This piston drives the rod of a 40 mm air cylinder and carries its rings. Distances run from the piston's front end.

- The chamber is 71 mm long and the stroke must be 50. At each end a rubber bumper, 29 across and 2 thick, must stand 1 mm proud.
- Rod stud: 11.96 mm, with an O-ring at 5 to 7 mm. Two sleeves, 20 mm across, clamp the piston from both sides.
- Bought seal: needs a groove 4.5 wide with a 32 mm root.
- Guide ring: 7.8 long, 1.4 thick, running on the bore.
- Split magnet ring: 36.7 outside, 29 inside, 3.9 long.
- 0.7 MPa from either side, 880 N; up to 500 mm/s.
- 3,000 a year.

Chamber less stroke leaves 21 mm, and the bumpers take 1 at each end, so the piston is 19 long. Side by side, the three rings with 2 mm lands would need about 25 mm. I put the magnet in a deeper groove under the guide ring: root 29 below root 37. The seal's groove follows at 12 to 16.5 mm.

The outside is 39.5, a quarter millimetre clear of the bore all round, so the guide ring touches first. Each face has a recess 30 across and 1 deep, which sinks the bumper by half and gives the sleeve its seat. The 880 N bears there on about 163 mm², 5.4 MPa besides the clamping.

6061 aluminium keeps the moving mass low. Everything is round, so outside, grooves and the 12 mm bore are turned in one chucking and run true to each other.

The model, in OpenSCAD:

```openscad
// Piston.

$fn = 96;

PISTON_D = 39.5;
PISTON_L = 19;
PISTON_BORE = 12;
BUMPER_D = 29;
BUMPER_SUNK = 1;
CHAMFER = 0.4;

// Grooves: [root diameter, start, end]
WEAR_GROOVE = [37, 2, 10];
MAGNET_GROOVE = [29, 4, 8];
PISTON_GROOVE = [32, 12, 16.5];

PISTON_OUTSIDE = [
    [PISTON_D / 2 - CHAMFER, 0],
    [PISTON_D / 2, CHAMFER],
    [PISTON_D / 2, PISTON_L - CHAMFER],
    [PISTON_D / 2 - CHAMFER, PISTON_L]
];
PISTON_RECESS = [
    [BUMPER_D / 2 + 0.5, 0],
    [BUMPER_D / 2 + 0.5, BUMPER_SUNK],
    [PISTON_BORE / 2 + 0.5, BUMPER_SUNK],
    [PISTON_BORE / 2, BUMPER_SUNK + 1]
];

// Half section of a groove, open to the outside.
module groove(size) {
    translate([size[0] / 2, size[1]])
        square([PISTON_D / 2, size[2] - size[1]]);
}

module half_section() {
    difference() {
        polygon(concat(
            PISTON_OUTSIDE,
            [for (p = PISTON_RECESS) [p[0], PISTON_L - p[1]]],
            [for (i = [len(PISTON_RECESS) - 1 : -1 : 0]) PISTON_RECESS[i]]
        ));
        groove(WEAR_GROOVE);
        groove(MAGNET_GROOVE);
        groove(PISTON_GROOVE);
    }
}

module piston() {
    rotate_extrude() half_section();
}

piston();
```
